A laser chiller in a robot's tail must breathe only through a filter in the back panel, and this part closes the space between them. From the middle of the chiller's rear face at its base, the face is 300 mm wide, its air slots lie within ±123 mm and 35 to 305 mm up, a foot with screw heads stands out 12 mm up to a height of 5 mm, a filler stands out 36 mm at 200 to 256 mm, and M4 threads sit at ±138 mm, 49 and 299 mm up; the panel's outer face is 120 mm behind the base and leans forward by 10°, with 25 mm flanges turned in at 167 to 171 mm, and the filter's opening, 224 mm square, ends 423 mm up. There is no load but vibration and damp air; 50 are made a year.

The duct is a shallow tray of 2 mm 5052 sheet, laser-cut and bent in one piece. Its flat side lies on the chiller, and four flanges reach back to the panel. It is 300 mm wide and runs from 7 to 441 mm up, which takes in both the slots and the filter.

The flanges are cut to the panel's lean, so they are about 115 mm deep at the bottom and 38 mm at the top. They stop 2 mm short of the panel, and the side flanges are notched round its turned-in edges. The panel can then be fitted after the duct. But the gap is 1.4 m long and by itself leaves about 28 cm² open, and the corners and notches add 15 cm²; the filter's opening has 502 cm², but with a mat in the way. Unsealed, the chiller would also draw dust and its own warm air from the tail. So closed-cell foam tape, 10 mm wide and 4 mm thick, goes on the inside of the panel where the flanges' edges meet it, and round its turned-in edges at the notches. The panel squeezes it to 2 mm at the flanges' edges and to 3 mm in the notches, which closes both. Aluminium tape closes the four corners over their whole depth and laps onto the flat side; it goes on before the duct is screwed to the chiller.

One opening of 256 × 296 mm clears all the slots and lets the filler through. Four 4.5 mm holes take the screws.

The model, in CadQuery:

```python
"""Air duct from the filter in the back panel to the chiller. The middle of the chiller's rear face at its base is at (0, 1190, 351); y points rearward and z up."""

import math
import cadquery as cq

SKIN = 2
HALF = 300
BELT_Z = 520
FLANGE = 25
TAIL_END = 1280
TAIL_LEAN = 10
DUCT_Z0, DUCT_Z1 = 358, 792
RAIL_H = 40
RAIL_Z = 305
RAIL_TOP = RAIL_Z + RAIL_H
DECK = 6
FLOOR_Z = RAIL_TOP + DECK
CHILLER_AT, CHILLER = (0, 1000, FLOOR_Z), (300, 380, 340)
SIDES = (1, -1)


def tail_y(z):
    return TAIL_END - (z - BELT_Z) * math.tan(math.radians(TAIL_LEAN))


DUCT_Y = CHILLER_AT[1] + CHILLER[1] / 2
DUCT_SCREWS = [(s * (CHILLER[0] / 2 - 12), z) for s in SIDES for z in (400, 650)]


def folded(plane, u0, end0, u1, end1, t=SKIN, radius=SKIN):
    """The section of a sheet bent into a channel: its web lies on DUCT_Y from u0 to u1, its flanges reach end0 and end1."""
    bend = radius + t
    return (
        plane.moveTo(u0, end0)
        .lineTo(u0, DUCT_Y + bend)
        .tangentArcPoint((bend, -bend))
        .lineTo(u1 - bend, DUCT_Y)
        .tangentArcPoint((bend, bend))
        .lineTo(u1, end1)
        .lineTo(u1 - t, end1)
        .lineTo(u1 - t, DUCT_Y + bend)
        .tangentArcPoint((-radius, -radius))
        .lineTo(u0 + bend, DUCT_Y + t)
        .tangentArcPoint((-radius, radius))
        .lineTo(u0 + t, end0)
        .close()
    )


half, corner, far = CHILLER[0] / 2, 5, TAIL_END + 50
low, below, above, high = ((tail_y(z) - 2 * SKIN, z) for z in (DUCT_Z0, BELT_Z - 5, BELT_Z + 5, DUCT_Z1))
belt = [below, (TAIL_END - FLANGE - 3, below[1]), (TAIL_END - FLANGE - 3, above[1]), above]  # 4 mm foam tape on the panel seals the edges and notches; aluminium tape closes the corners

sides = folded(cq.Workplane("XY", origin=(0, 0, DUCT_Z0 + corner)), -half, far, half, far).extrude(DUCT_Z1 - DUCT_Z0 - 2 * corner)
behind = cq.Workplane("YZ").polyline([low, *belt, high, (far, DUCT_Z1), (far, DUCT_Z0)]).close().extrude(HALF, both=True)
top_and_bottom = folded(cq.Workplane("ZY"), DUCT_Z0, low[0], DUCT_Z1, high[0]).extrude(half - corner, both=True)

window_z0, window_z1 = FLOOR_Z + 24, FLOOR_Z + CHILLER[2] - 20
window = (
    cq.Workplane("XZ", origin=(0, DUCT_Y + SKIN, 0))
    .center(0, (window_z0 + window_z1) / 2)
    .rect(2 * (half - 22), window_z1 - window_z0)
    .extrude(SKIN)
    .edges("|Y")
    .fillet(8)
)
screws = cq.Workplane("XZ", origin=(0, DUCT_Y + SKIN, 0)).pushPoints(DUCT_SCREWS).circle(4.5 / 2).extrude(SKIN)

result = sides.cut(behind).union(top_and_bottom).cut(window).cut(screws)
```
